This is the right-hand wall of a vehicle's controller cabinet, 100 a year, for dry rooms. From the vehicle's centre and the top of its base plate, the outer face is at x = 235, the ends are at y = ±420, and the corners are cut at 45° by 50 mm; flat 2 mm end walls, 368.3 mm wide, meet it there. The deck's underside is at z = 394. Behind y = −270 a 2 mm lid slopes down, its top face falling to z = 336 at the rear.

M5 button-head screws, 9.5 mm across the head, enter the base plate from above at x = 222, y = −220, 20 and 320. M4 deck screws come down at x = 222, y = −240, 40 and 340. A flush 578 × 314 mm access panel centres on y = 61, z = 195; it is screwed to a tapped 4 mm frame, 602 × 338 mm outside, that is welded to the inside of the wall. A 60 mm fan centres on y = −292, z = 269, on two M4 studs at (−25, −25) and (25, 25) from its centre. An inner frame carries the deck.

With the frame carrying the load, the wall only has to be flat and closed. It is one piece of 2 mm DC01, laser-cut and folded with 2 mm inside radii, then coated after welding. Both chamfers are folded on, so the only corner seams are at the end walls.

Flanges 26 mm wide are folded inward above and below, from y = −255 to 355, with relief slots at their ends. They stiffen the long edges and take the screws. The lower flange has 5.5 mm holes. The upper one has 10.4 mm holes straight above them, so the 9.5 mm heads and the driver pass before the deck goes on. Three 5.4 mm holes take clinch nuts for the deck screws.

The access opening is 579.6 × 315.6 mm, a 0.8 mm gap all round. Behind it, three rings of 4 mm curved slots let the fan's air through while keeping fingers out. The rear top edge is cut to lie under the sloping lid.

The model, in FreeCAD:

```python
"""Cabinet right side. Here z is the height above the floor; the top of the base plate is at z = 376."""

import math
import FreeCAD as App
import Part
from FreeCAD import Vector

WIDTH, LENGTH, CORNER = 470, 840, 50
SKIN, SKIN_R, SEAM = 2, 2, 0.8  # painted sheet, its inside bend radius, the gap round a flush panel
CABINET_Z = 376
DECK_Z = 770
SIDE_X, END_Y = WIDTH / 2, LENGTH / 2
SLOPE_RUN, SLOPE_DROP = 150, 58
SLOPE_LENGTH = math.hypot(SLOPE_RUN, SLOPE_DROP)
DECK_REAR = SLOPE_RUN - END_Y
END_HALF = SIDE_X - CORNER - SKIN * math.tan(math.radians(22.5))  # the flat end walls are corner-welded to the chamfers
FLANGE = dict(width=26, y=(-255, 355), screw_x=222, screw_y=(-240, 40, 340), foot_y=(-220, 20, 320), driver=10.4, relief=2)
ACCESS = dict(y=61, z=571, length=578, height=314)
VENT = dict(y=-292, cabinet_z=645, rings=(12, 19, 26), slot=4, spoke=8, studs=((-25, -25), (25, 25)))
THREAD = {5: dict(clear=5.5)}
CLINCH = {4: dict(shank=5.4)}
X, Y, Z = Vector(1, 0, 0), Vector(0, 1, 0), Vector(0, 0, 1)


def outline(points):
    return Part.Face(Part.makePolygon(points + points[:1]))


def rounded(corners):
    """A flat face whose corners are (point, radius); radius 0 leaves a corner sharp."""
    edges, ends = [], []
    for (before, _), (here, r), (after, _) in zip(corners[-1:] + corners[:-1], corners, corners[1:] + corners[:1]):
        if r:
            u, v = (before - here).normalize(), (after - here).normalize()
            half = u.getAngle(v) / 2
            a, b = here + u * (r / math.tan(half)), here + v * (r / math.tan(half))
            middle = here + (u + v).normalize() * (r / math.sin(half) - r)
            edges.append(Part.Arc(a, middle, b).toShape())
            ends.append((a, b))
        else:
            ends.append((here, here))
    for a, b in zip(ends, ends[1:] + ends[:1]):
        edges.append(Part.LineSegment(a[1], b[0]).toShape())
    return Part.Face(Part.Wire(Part.sortEdges(edges)[0]))


def bent(path, t, r, normal):
    """Section of a sheet that lies to the left of path, bent leftwards to the inside radius r."""
    lefts = [normal.cross((b - a).normalize()) for a, b in zip(path, path[1:])]
    pairs = list(zip(lefts[:1] + lefts, lefts + lefts[-1:]))
    other = [p + (a + b) * (t / (1 + a.dot(b))) for p, (a, b) in zip(path, pairs)]
    bends = [0] + [1] * (len(path) - 2) + [0]
    near = [(p, k * (r + t)) for p, k in zip(path, bends)]
    far = [(p, k * r) for p, k in zip(other, bends)]
    return rounded(near + far[::-1])


def discs(d, z, x, row):
    """Cutters for a row of holes through one sheet."""
    return [Part.makeCylinder(d / 2, SKIN, Vector(x, y, z)) for y in row]


def vent(z):
    """Three rings of curved slots, and the holes for the fan's clinch studs."""
    centre = Vector(SIDE_X, VENT["y"], z)
    w = VENT["slot"] / 2

    def polar(r, a):
        return centre + Y * (r * math.cos(a)) + Z * (r * math.sin(a))

    cutters = []
    for r in VENT["rings"]:
        spoke = VENT["spoke"] / 2 / r
        for a in range(45, 360, 90):
            a0, a1 = math.radians(a) + spoke, math.radians(a + 90) - spoke
            mid = (a0 + a1) / 2
            tip0 = polar(r, a0) + Y * (w * math.sin(a0)) - Z * (w * math.cos(a0))
            tip1 = polar(r, a1) - Y * (w * math.sin(a1)) + Z * (w * math.cos(a1))
            arcs = [
                Part.Arc(polar(r + w, a0), polar(r + w, mid), polar(r + w, a1)),
                Part.Arc(polar(r + w, a1), tip1, polar(r - w, a1)),
                Part.Arc(polar(r - w, a1), polar(r - w, mid), polar(r - w, a0)),
                Part.Arc(polar(r - w, a0), tip0, polar(r + w, a0)),
            ]
            cutters.append(Part.Face(Part.Wire([arc.toShape() for arc in arcs])).extrude(X * -SKIN))
    for u, v in VENT["studs"]:
        cutters.append(Part.makeCylinder(2, SKIN, centre + Y * u + Z * v, X * -1))
    return cutters


def under_slope(y):
    return DECK_Z - SLOPE_DROP + (y + END_Y) * SLOPE_DROP / SLOPE_RUN - SKIN * SLOPE_LENGTH / SLOPE_RUN


def cabinet_side():
    """The +x side: a wall with its two chamfers, a flange above and below, and the access opening."""
    x, y = END_HALF + SKIN / math.sqrt(2), END_Y - SKIN + SKIN / math.sqrt(2)
    path = [(x, -y), (SIDE_X, CORNER - END_Y), (SIDE_X, END_Y - CORNER), (x, y)]
    (y0, y1), inner, bend, crest = FLANGE["y"], SIDE_X - FLANGE["width"], SKIN + SKIN_R, DECK_REAR + 1
    part = bent([Vector(u, v, CABINET_Z) for u, v in path], SKIN, SKIN_R, Z).extrude(Z * (DECK_Z - CABINET_Z))

    for (xa, ya), (xb, yb) in zip(path, [path[1], (SIDE_X, crest)]):  # each face is cut square to itself under the slope
        along = Vector(xb - xa, yb - ya, 0)
        length, start = along.Length, -1.5
        along.normalize()
        out = along.cross(Z)
        rise = (under_slope(yb) - under_slope(ya)) / length
        corners = [(start, under_slope(ya) + start * rise), (length, under_slope(yb)), (length, DECK_Z + 1), (start, DECK_Z + 1)]
        origin = Vector(xa, ya, 0) - out * (2 * SKIN)
        part = part.cut(outline([origin + along * u + Z * v for u, v in corners]).extrude(out * (4 * SKIN)))

    for z, way in ((CABINET_Z, 1), (DECK_Z, -1)):
        relief, half = FLANGE["relief"], bend + 1.5
        part = part.cut(Part.makeBox(SKIN, y1 - y0 + 2 * relief, 2 * half, Vector(SIDE_X - SKIN, y0 - relief, z - half)))
        section = [Vector(inner, y1, z), Vector(SIDE_X, y1, z), Vector(SIDE_X, y1, z + way * 3 * bend)][::way]
        part = part.fuse(bent(section, SKIN, SKIN_R, Y * -1).extrude(Y * (y0 - y1))).removeSplitter()

    u, v = ACCESS["length"] / 2 + SEAM, ACCESS["height"] / 2 + SEAM
    opening = [(Vector(SIDE_X, ACCESS["y"] + a * u, ACCESS["z"] + b * v), 3) for a, b in ((-1, -1), (1, -1), (1, 1), (-1, 1))]
    cutters = [rounded(opening).extrude(X * -SKIN)]
    cutters += discs(THREAD[5]["clear"], CABINET_Z, FLANGE["screw_x"], FLANGE["foot_y"])
    cutters += discs(FLANGE["driver"], DECK_Z - SKIN, FLANGE["screw_x"], FLANGE["foot_y"])  # screw and driver pass the top flange
    cutters += discs(CLINCH[4]["shank"], DECK_Z - SKIN, FLANGE["screw_x"], FLANGE["screw_y"])
    return part.cut(cutters)


result = cabinet_side().cut(vent(VENT["cabinet_z"])).removeSplitter()
Part.show(result)
```
